Each drive of a small robot car hangs under a chassis plate and needs a bracket that keeps it from creeping and sets the direction of its wheel. Datum: the wheel axle, x to the rear, y up, in mm.

The bracket lies against the drive's flat inboard face, which runs from x = -25.6 to 11.3 and is 22.5 high about the axle. Two M3 through-screws leave that face at (-20, ±8.75) with their nuts on the far side. A 5.4 shaft stub turns at the origin and stands 9 out of the face.

The plate is 3 mm clear acrylic with its underside at y = 12.25. It has a slot of 9.2 x 3.2 centred at x = 1. A cable tie 2.5 wide is drawn round the plate's edge, the drive and the bracket at x = -7.5.

The floor is 33 below the axle, and 15 must stay free. The drive's top bears on the plate through a pad 1 thick, and the bracket takes the stall torque of 0.08 N m, side knocks and a downward pull of about 3 N from the overhung wheel. Make 10,000 a year.

Since the plate is 3 mm acrylic, the bracket is laser cut from the same sheet and cemented to it. No bend or separate fastener is needed at that joint.

A tenon 9 mm long fills the slot with 0.2 mm of play and ends flush with the plate's top. Small 0.5 mm chamfers lead it in. It sets the wheel's direction, so it is held square while the cement sets. The shoulders beside it are 21 and 2.5 mm long, with their middles 20.75 mm apart, and the stall torque puts only about 80 / 20.75 = 3.9 N on each: a push on one, and a pull on the cement of the other. The cement also bears the overhung wheel's pull of about 3 N.

The screw holes are 3.2 mm. An ear reaches down to y = -13.25 so that the lower hole keeps 2.9 mm of material, and the floor is still more than 18 mm away. The rest of the lower edge ends level with the drive, so that the cable tie lies flat under both. An 8 mm hole clears the turning shaft by 1.3 mm all round.

The model, in CadQuery:

```python
"""Motor bracket. Its tenon is cemented in the plate, and two M3 screws hold the gearbox on it; y is up from the axle."""

import cadquery as cq

LEFT, RIGHT = -1, 1
PLATE_T = 3
HOLE_D = 3.2  # M3 clearance
TAPE_T = 1
BRACKET_FRONT, BRACKET_REAR, BRACKET_R, BRACKET_EAR, BRACKET_BORE = -24.5, 8, 3, 4.5, 8  # inboard of each gearbox
TENON_X = 1
TENON_L = 9
TENON_LEAD = 0.5
CASE_W = 22.5
MOUNT_X = -20
MOUNT_PITCH = 17.5
PLATE_Z = CASE_W / 2 + TAPE_T
PLATE_TOP = PLATE_Z + PLATE_T


def both_sides(points):
    return [(x, side * y) for x, y in points for side in (LEFT, RIGHT)]


low, ear = -CASE_W / 2, -MOUNT_PITCH / 2 - BRACKET_EAR
tenon = [(TENON_L / 2, PLATE_Z), (TENON_L / 2, PLATE_TOP - TENON_LEAD), (TENON_L / 2 - TENON_LEAD, PLATE_TOP)]
edge = [(BRACKET_FRONT, PLATE_Z), (BRACKET_FRONT, ear), (MOUNT_X + BRACKET_EAR, ear), (MOUNT_X + BRACKET_EAR + low - ear, low),
        (BRACKET_REAR, low), (BRACKET_REAR, PLATE_Z), *[(TENON_X + x, y) for x, y in tenon], *[(TENON_X - x, y) for x, y in tenon[::-1]]]
bracket = (
    cq.Workplane("XY")
    .polyline(edge)
    .close()
    .extrude(PLATE_T)
    .edges("|Z and <Y")
    .fillet(BRACKET_R)
    .edges("|Z and >X")
    .edges("<Y")
    .fillet(BRACKET_R)
    .faces(">Z")
    .workplane(origin=(0, 0, 0))
    .hole(BRACKET_BORE)
    .pushPoints(both_sides([(MOUNT_X, MOUNT_PITCH / 2)]))
    .hole(HOLE_D)
)

result = bracket
```
